- Connects the end of a 6 mm aluminium knee axle to one of the two side plates of a robot's shank. There is one at each end of the axle.
- Datum: the shank's middle plane.
- The plate's inner face is at 22 mm. The plate is 19 mm wide here, fits the axle with a 6.02 mm hole, and has three 2.2 mm holes on a 6 mm radius, 120 degrees apart.
- The axle has a 2 mm cross hole at 20 mm, square to the line from the axle to one of the plate's three holes.
- Inboard, a gear disc of 25.2 mm turns with its centre 16.5 mm from the axle and reaches out to 17.7 mm.
- Torque: 1.09 N m with the motor stalled; assume one end takes it all, both ways.
- It must come apart for service. Dry lab, 24 a year.

Only 4.3 mm lies between the gear disc and the shank plate, so the hub is a flat disc 4 mm thick, which leaves 0.3 mm. A clamping hub with a slit and a screw would be hard to fit in that.

A 2 mm spring pin right through hub and axle takes the torque without play. It sees 1.09 / 0.006 = 182 N at each side of the axle, against about 1.4 kN that each section of a heavy-duty pin can bear. It can be driven out again.

The plate is held by three M2 screws on the 6 mm radius, 60 N each. Their threads run through the full thickness. They are turned so that 1 mm of metal stays between the pin and the two nearest threads.

The diameter is 16 mm, inside the plate's width. At these loads 6061-T6 is enough. The hub is turned and reamed to 6.02 mm, then tapped and cross-drilled in a jig.

The part in FreeCAD (millimetres):

```python
"""Knee hub. z = 0 is its own middle plane, 20 mm from the shank's middle plane; the cross pin runs along y."""

import math

import FreeCAD as App
import Part
from FreeCAD import Vector

LEAD_IN = 0.3
SLIP = 0.02
AXLE_D = 6
HUB_D, HUB_T, HUB_SCREW_R = 16, 4, 6
CROSS_PIN_D = 2


def sin(degrees):
    return math.sin(math.radians(degrees))


def cos(degrees):
    return math.cos(math.radians(degrees))


def polar(radius, angle):
    return radius * cos(angle), radius * sin(angle)


HUB_SCREWS = [polar(HUB_SCREW_R, 60 + 120 * k) for k in range(3)]

base = Vector(0, 0, -HUB_T / 2)
hub = Part.makeCylinder(HUB_D / 2, HUB_T, base)
hub = hub.cut(Part.makeCylinder((AXLE_D + SLIP) / 2, HUB_T, base))

# a lead-in on both ends of the rim and of the bore
hub = hub.makeChamfer(LEAD_IN, [e for e in hub.Edges if isinstance(e.Curve, Part.Circle)])

for x, y in HUB_SCREWS:
    hub = hub.cut(Part.makeCylinder(2 / 2, 2 * HUB_T, Vector(x, y, -HUB_T)))
hub = hub.cut(Part.makeCylinder(CROSS_PIN_D / 2, 2 * HUB_D, Vector(0, -HUB_D, 0), Vector(0, 1, 0)))

result = hub
Part.show(result)
```
